A depth camera looks at the floor ahead of a robot from behind its front panel. We need its mount, 300 a year.

The camera is 120 mm wide, 24 high and 26 deep, and weighs 90 g. It has two M3 threads in its back, 50 mm apart. Two side walls, 3 mm thick, stand 280 mm apart, with the camera midway between them. Each has two 4.5 mm holes on the camera's centre line, 15 and 30 mm behind its back. M4 screws come through them from outside, and there is no room for a spanner between the walls.

The camera looks 21 degrees down, and that angle must not drift when the robot shakes or a wall is refitted.

Since the walls' holes already lie along the line of sight, a flat U can take its aim straight from them. Each end has two screws 15 mm apart, so the bar can't turn once they are tight. But the walls' holes are plain, so a refit can change the angle, and until they are countersunk the mount misses the brief. An M4 screw has 0.5 mm of play in a 4.5 mm hole; over 15 mm that is 1.9 degrees either way, so two refits can differ by 3.8. So the walls' designer is asked to countersink the four holes from outside, 90 degrees and 9 mm across, for countersunk M4 screws, which centre themselves. That cone is 2.25 mm deep in the 3 mm wall. What is left is the error in the holes' places: 0.1 mm over 15 mm is 0.4 degrees.

It is cut from 2 mm 5052 sheet and bent twice. The middle is 280 mm over its outside faces, to lie against both walls, and 20 mm high, a little less than the camera. That height stands within 21 degrees of upright, so the camera's 0.9 N acts mostly on the stiff edge of the strip.

The ends run 38 mm back, which leaves 8 mm behind the second screw. They carry clinched M4 nuts, because the screws come from outside and nobody can hold a loose nut. Two 3.4 mm holes take the camera's own screws from behind.

CAD program (build123d, mm):

```python
"""Camera bar. A flat U between the two side walls. Z is 0 on the camera's back and points along its view; Y runs up the bar's height."""

import math
from build123d import *

CLEARANCE = {3: 3.4, 4: 4.5, 5: 5.5, 6: 6.6, 8: 9}
CLINCH = {3: (4.2, 6.3, 1.5), 4: (5.4, 7.9, 2), 5: (6.4, 8.7, 2)}  # hole, body, height
SHEET_T = 2
SECTION = (20, 40)
POST_X = 130
WEB_X = POST_X + SECTION[0] / 2
CAMERA_BAR_H = 20
CAMERA_TAB = 38
CAMERA_TAB_SCREWS = (15, 30)  # the walls need countersinks here, so that the screws centre themselves and keep the camera's angle


def rounded_face(points):
    """A polygon in XY; a third number at a corner is its radius."""
    face = Face(Wire.make_polygon([(p[0], p[1], 0) for p in points]))
    for x, y, radius in (p for p in points if len(p) > 2 and p[2]):
        face = face.fillet_2d(radius, [min(face.vertices(), key=lambda v: math.hypot(v.X - x, v.Y - y))])
    return face if face.normal_at().Z > 0 else -face


def bent(path, thickness, radius):
    """The section of a bent sheet that lies to the left of the path. A third number at a corner is its own inside radius."""
    points = [Vector(p[0], p[1]) for p in path]
    ways = [(b - a).normalized() for a, b in zip(points, points[1:])]
    near, far = [], []
    for p, given, a, b in zip(points, path, [ways[0], *ways], [*ways, ways[-1]]):
        inside, turn = given[2] if len(given) > 2 else radius, a.cross(b).Z
        q = p + Vector(-(a + b).Y, (a + b).X) * (thickness / (1 + a.dot(b)))
        radii = (0, 0) if abs(turn) < 1e-9 else (inside + thickness, inside) if turn > 0 else (inside, inside + thickness)
        near.append((p.X, p.Y, radii[0]))
        far.append((q.X, q.Y, radii[1]))
    return rounded_face(near + far[::-1])


def facing(point, way, x_way=None):
    """A place at the point whose Z points that way."""
    return (Plane(point, x_dir=x_way, z_dir=way) if x_way else Plane(point, z_dir=way)).location


CAMERA_SCREWS = 25

with BuildPart() as bar:
    extrude(Plane.XZ * bent([(WEB_X, -CAMERA_TAB), (WEB_X, 0), (-WEB_X, 0), (-WEB_X, -CAMERA_TAB)], SHEET_T, SHEET_T), amount=CAMERA_BAR_H / 2, both=True)
    with GridLocations(2 * CAMERA_SCREWS, 0, 2, 1):
        Hole(CLEARANCE[3] / 2)
    with Locations(*[facing((0, 0, -back), (1, 0, 0)) for back in CAMERA_TAB_SCREWS]):
        Hole(CLINCH[4][0] / 2, WEB_X)

result = bar.part
```
